Design the outer layer of the grip on a hand ratchet: the part the mechanic holds. Positions are along the handle from the head's centre.

It covers a hard polypropylene core. The core's radius is 7.9 at x = 144, 9.3 from 170 to 190 and 8.8 at 203, and it closes at x = 217.5. A band on the core, radius 10.2 to 10.4 from x = 141.8 to 143.5, must stay bare. In front of it a sleeve of 7.75 radius runs to x = 139, where a steel collar of 8.25 radius begins. A channel 5 wide, down to radius 8.0, cuts across the band on the grip's underside. The core has an eye 10 wide, from x = 198 to 215, and a small pad at x = 175 that stands out to radius 10.4.

The tool hangs on a 6 mm hook. An oily hand pulls with 500 N, and 1,120 N in testing. Make 20,000 a year.

Oily hands want a soft, grippy surface, so this is a black thermoplastic elastomer, moulded as a second shot over the core.

It is about 2.5 thick over most of the core. The outside swells from 20.8 across at the band to about 24 between x = 170 and 190, then closes in a round end at x = 220. The swelling fills the palm and keeps the hand from sliding off the end. Over the pad 1.4 remains, which hides it.

The bare band keeps the skin from creeping along the handle. In front of it a short nose tapers down to the steel collar, fed through the channel.

The hanging hole is an ellipse, 13 by 7, which passes the 6 mm hook. It lines the core's eye with at least 1.2 of skin. It widens from the middle toward both faces, so the mould's cores pull out, and its mouths are rounded by 0.8.

The model, in FreeCAD:

```python
"""Grip skin."""

import math

import FreeCAD as App
import Part
from FreeCAD import Vector

THICK = 13
COLLAR_D = 16.5
GRIP_X = 139
TAIL_END = 196
GRIP_END, NOSE_R, BAND_X, BAND_R = 220, 9.6, 141.8, 10.2
GRIP = [(143.5, 10.4), (155, 11.3), (170, 11.8), (190, 11.8), (203, 11.3), (212, 9.2), (218, 4.9), (GRIP_END, 0)]  # x, radius
HANG_X, HANG_L, HANG_W, HANG_EDGE = 207, 13, 7, 0.8
SKIN, SLEEVE_D = 2.5, 15.5
CORE_TIP = [(211, 6.9), (214, 5.3), (216, 3.4), (GRIP_END - SKIN, 0)]
WINDOW = [(TAIL_END + 2, 5), (210, 5), (215, 2)]  # half of the core's eye
PAD_X, PAD_D = 175, 3  # the core is gated on a pad under the skin
CHANNEL_W = 5  # lets the skin flow past the core's band, underneath

ORIGIN, X_AXIS, Z_AXIS = Vector(0, 0, 0), Vector(1, 0, 0), Vector(0, 0, 1)


def grip_body():
    """The whole grip, with its hanging hole, which widens from the middle toward both faces."""
    flare = 0.5
    middle = Part.Ellipse(Vector(HANG_X, 0, 0), HANG_L / 2, HANG_W / 2)
    mouth = Part.Ellipse(Vector(HANG_X, 0, THICK), HANG_L / 2 + flare, HANG_W / 2 + flare)
    hole = Part.makeLoft([Part.Wire(middle.toShape()), Part.Wire(mouth.toShape())], True)
    hole = hole.fuse(hole.mirror(ORIGIN, Z_AXIS))

    straight = Part.makePolygon(
        [
            Vector(GRIP_END, 0, 0),
            Vector(GRIP_X, 0, 0),
            Vector(GRIP_X, COLLAR_D / 2, 0),
            Vector(GRIP_X + 0.3, NOSE_R, 0),
            Vector(BAND_X, BAND_R, 0),
            Vector(*GRIP[0], 0),
        ]
    )
    curve = Part.BSplineCurve()
    curve.interpolate(
        Points=[Vector(x, r, 0) for x, r in GRIP],
        InitialTangent=Vector(1, 0.1, 0),
        FinalTangent=Vector(0, -1, 0),
    )
    profile = Part.Wire(straight.Edges + [curve.toShape()])
    body = Part.Face(profile).revolve(ORIGIN, X_AXIS, 360).cut(hole)
    rims = [e for e in body.Edges if abs(e.CenterOfMass.z) > THICK / 2]  # the hole's two rims
    return body.makeFillet(HANG_EDGE, rims)


def core_body():
    """The hard core. Its band keys the skin and shuts the second mould; its eye goes round the hanging hole."""
    under = [(x + 0.4, r - SKIN) for x, r in GRIP if x < HANG_X] + CORE_TIP
    profile = under[::-1] + [
        GRIP[0],
        (BAND_X, BAND_R),
        (BAND_X - 0.4, SLEEVE_D / 2),
        (GRIP_X, SLEEVE_D / 2),
        (GRIP_X, 0),
    ]
    wire = Part.makePolygon([Vector(x, r, 0) for x, r in profile + profile[:1]])
    core = Part.Face(wire).revolve(ORIGIN, X_AXIS, 360)
    pad = Part.makeCylinder(PAD_D / 2, GRIP[0][1], Vector(PAD_X, 0, 0), Vector(0, -1, 0))

    outline = WINDOW[::-1] + [(x, -y) for x, y in WINDOW]
    # shrinking the outline and growing it back rounds its corners
    inner = Part.makePolygon([Vector(x, y, 0) for x, y in outline + outline[:1]]).makeOffset2D(-SKIN)
    middle = inner.makeOffset2D(SKIN)
    mouth = inner.makeOffset2D(SKIN + THICK * math.tan(math.radians(1)))
    window = Part.makeLoft([middle, mouth.translated(Vector(0, 0, THICK))], True, True)
    window = window.fuse(window.mirror(ORIGIN, Z_AXIS))

    top = -under[0][1] - 0.1
    half_top = CHANNEL_W / 2 - 3 / math.tan(math.radians(80))
    section = [(-CHANNEL_W / 2, top - 3), (CHANNEL_W / 2, top - 3), (half_top, top), (-half_top, top)]
    wire = Part.makePolygon([Vector(BAND_X - 1, y, z) for y, z in section + section[:1]])
    channel = Part.Face(wire).extrude(Vector(under[0][0] - BAND_X + 1.2, 0, 0))
    return core.fuse(pad).cut(window).cut(channel)


result = grip_body().cut(core_body())
Part.show(result)
```
